A 10 kg RF box, 430 x 340 mm, stands on a chamber plate on the cover you are to design, which also carries the RF return into that plate and so must lie flat on it. From the lower left corner, seen from inside the box, M3 threads wait at x 26 to 404 by 63 for y 11 and 329; y 26 to 314 by 72 for x 11 and 419; x 216, y 62 to 272 by 70; x 311, y 98, 170 and 242; x 52 and 108, y 54 and 98; (91, 276.5), (154.5, 276.5) and (93.5, 306). The chamber's M5 screws arrive on an 80 mm square about (80, 76) and at (40, 304), (390, 36) and (390, 304), a 26 mm insulator passes out at (80, 76) and a 5 mm switch plunger at (232, 214); we need 400 yearly.

Lying flat on the chamber decides most of this. The threads that take its screws already face the cover, so it needs no flanges: it is a plain 2 mm sheet of 5052, laser cut. All 38 M3 screws are countersunk; their heads are 1.65 mm deep, so 2 mm of sheet hides them.

The chamber's seven M5 screws need threads that 2 mm cannot give, so press nuts go in from the inside and leave the outer face flat.

The insulator gets a 30 mm hole, 2 mm clear all round, and the plunger an 8 mm hole, 1.5 mm clear, so neither rubs if the cover sits slightly off. The finish is a clear conversion coat that stays conductive, since paint or anodising would break the return path.

CAD program (CadQuery, mm):

```python
"""Lid. Its x is the brief's x, its z is the brief's y plus 3, and its face at y = 2 lies on the chamber."""

import cadquery as cq


def corners(centre, wide, high):
    return [(centre[0] + i * wide / 2, centre[1] + j * high / 2) for i in (-1, 1) for j in (-1, 1)]


CLINCH_HOLE = {3: 4.2, 4: 5.4, 5: 6.4}
SUNK_HOLE, SUNK_HEAD = {3: 3.6, 4: 4.8}, {3: 6.3, 4: 7.5}  # M3 to ISO 7046, M4 with the small JIS head
LENGTH = 430
HEIGHT = 340
SHEET = 2
REAR = 3
TOP, MID = REAR + HEIGHT, REAR + HEIGHT / 2
SEAM = 11
SEAM_X = [LENGTH / 2 + 63 * i for i in range(-3, 4)]
SEAM_Z = [72 * i for i in range(-2, 3)]  # about the middle
HF_JACK = (171, 58)
TUNE_Z = 79
DIVIDE_X = 311
BASE_TRAY = [(91, 279.5), (154.5, 279.5)]
OUTPUT = (80, TUNE_Z)
BUSH_D = 26
LID_OUTPUT = corners(OUTPUT, 56, 44)  # standoffs around the insulator that lead a knock on it into the lid
MOUNT_HOLES = corners(OUTPUT, 80, 80) + corners((LENGTH / 2, MID), 350, 268)[1:]  # M5, to the chamber
TRAY_Z = 290
CAN_X = (-66, 24)
SCREEN_X = HF_JACK[0] + CAN_X[0] - 0.5
LID_SCREEN = (SCREEN_X - SEAM, 309)
MOTOR_WALL_X = 225
MOTOR_X = MOTOR_WALL_X + SHEET
LID_MOTOR_WALL = [(MOTOR_X - SEAM, z) for z in range(65, TRAY_Z, 70)]
LID_BOARD_WALL = [(DIVIDE_X, MID + z) for z in SEAM_Z[1:-1]]
CHAMBER_SWITCH = (108, 217)
CHAMBER_THICK = 10
PLUNGER = 5


def seats(points):
    """Points (x, z) of the lid in the axes of the ZX workplane."""
    return [(z, x) for x, z in points]


LID_PANEL, LID_REAR = ([(x, z) for x in SEAM_X] for z in (TOP - SEAM, REAR + SEAM))
LID_WALL = [(x, MID + z) for x in (SEAM, LENGTH - SEAM) for z in SEAM_Z]

lid = (
    cq.Workplane("ZX")
    .center(MID, LENGTH / 2)
    .rect(HEIGHT, LENGTH)
    .extrude(SHEET)
    .copyWorkplane(cq.Workplane("ZX", origin=(0, SHEET, 0)))
    .pushPoints(seats([OUTPUT]))
    .hole(BUSH_D + 4)
    .pushPoints(seats(MOUNT_HOLES))
    .hole(CLINCH_HOLE[5])
    .pushPoints(seats([(MOTOR_X + CHAMBER_THICK / 2, CHAMBER_SWITCH[1])]))
    .hole(PLUNGER + 3)
    .pushPoints(seats(LID_PANEL + LID_REAR + LID_WALL + LID_MOTOR_WALL + LID_BOARD_WALL + LID_OUTPUT
                      + BASE_TRAY + [LID_SCREEN]))
    .cskHole(SUNK_HOLE[3], SUNK_HEAD[3], 90)
)

result = lid
```
